When a 10 kV load switch opens under 630 A, each of its three poles draws an arc for an estimated 15 ms. We need something that confines and cools the arcs. Origin: the switch's axis at the gas tank's front, with X toward the opening side and Z up.

- Three busbars, 8 thick, run along X with their undersides at Z 160. They lie 110 apart along the axis, with their middles at Y 130, 240 and 350, and can carry the part.
- Fixed contacts under them reach X 20, and X 28 in the fillets at the busbars.
- Each pole's pair of knives is 17.5 across. Its tip sweeps a radius of 135, from upright toward +X.

The part sits in SF6, an insulating gas, and must not conduct, burn or crack from sudden heat. It should go in as one piece. Yearly need: 240.

Sudden heat decides the material: cordierite ceramic expands very little, so it resists cracking, and it neither burns nor conducts. It is pressed and fired, which suits a shape of plain walls and ribs.

The gas sets a condition that the tank as drawn does not meet. Arcs break SF6 down, and with moisture this forms hydrogen fluoride, which etches the silica in cordierite. The surface can then conduct, and the bridge joins three phases. So the gas tank's designer is asked for a bag of molecular sieve, which takes up both the moisture and the hydrogen fluoride: about 0.4 kg, a tenth of the 3.6 kg of gas, or 0.6 litre. There is room to hold it at the back of the tank's floor, clear of live parts and of the bursting disc. It goes in just before the tank is closed, since it also draws moisture from the air. Without it, cordierite must not be used here.

Each pole gets a chute from X 29 to 72, starting 9 beyond the fixed contact and 1 beyond its fillet. Two cheeks 7 thick stand 24 apart, which leaves about 3 on each side of the knives. Four ribs, 4 thick, hang between the cheeks and stretch and cool the arc. Their lower ends step from Z 137 down to 122, following the tip's circle with more than 4 clear.

A slot on top, 11 wide and 15 deep, sits astride each busbar and leaves room for cement. A bridge 22 high joins the three chutes, so that they are placed together.

The part in build123d (millimetres):

```python
"""Arc chute. Three chutes on one bridge, cemented astride the busbars. Each knife draws its arc between two cheeks and under splitter ribs, for 15 ms."""

from math import ceil, sqrt
from build123d import *

CUT = Mode.SUBTRACT


def span(size, middle=0):
    return middle - size / 2, middle + size / 2


def row(count, pitch, middle=0):
    return [middle + (k - (count - 1) / 2) * pitch for k in range(count)]


GAS_D = 480
PHASE_PITCH = 110
PHASE_Y = row(3, PHASE_PITCH, GAS_D / 2)
CONTACT_T = 8
BUSBAR_R = 160
CHUTE_X, CHUTE_Z, CHUTE_GAP, CHUTE_WALL, SPLITTERS, SPLITTER_T = (29, 72), (95, 175), 24, 7, 4, 4
KNIFE_L = 135


def block(xs, ys, zs, mode=Mode.ADD):
    """A box between the given faces, on the piece that is being built."""
    with Locations((min(xs), min(ys), min(zs))):
        Box(*(abs(b - a) for a, b in (xs, ys, zs)), align=Align.MIN, mode=mode)


roof, pitch = BUSBAR_R - CHUTE_WALL, (CHUTE_X[1] - CHUTE_X[0] - SPLITTER_T) / (SPLITTERS - 1)
with BuildPart() as piece:
    block((sum(CHUTE_X) / 2, CHUTE_X[1]), PHASE_Y[::2], (roof, CHUTE_Z[1]))
    for y in PHASE_Y:
        block(CHUTE_X, span(CHUTE_GAP + 2 * CHUTE_WALL, y), CHUTE_Z)
        block(CHUTE_X, span(CHUTE_GAP, y), (CHUTE_Z[0], roof), CUT)
        block(CHUTE_X, span(CONTACT_T + 3, y), (BUSBAR_R, CHUTE_Z[1]), CUT)
        for x in row(SPLITTERS, pitch, sum(CHUTE_X) / 2):
            block(span(SPLITTER_T, x), span(CHUTE_GAP, y), (ceil(sqrt((KNIFE_L + 5) ** 2 - x ** 2)), roof))

result = piece.part
```
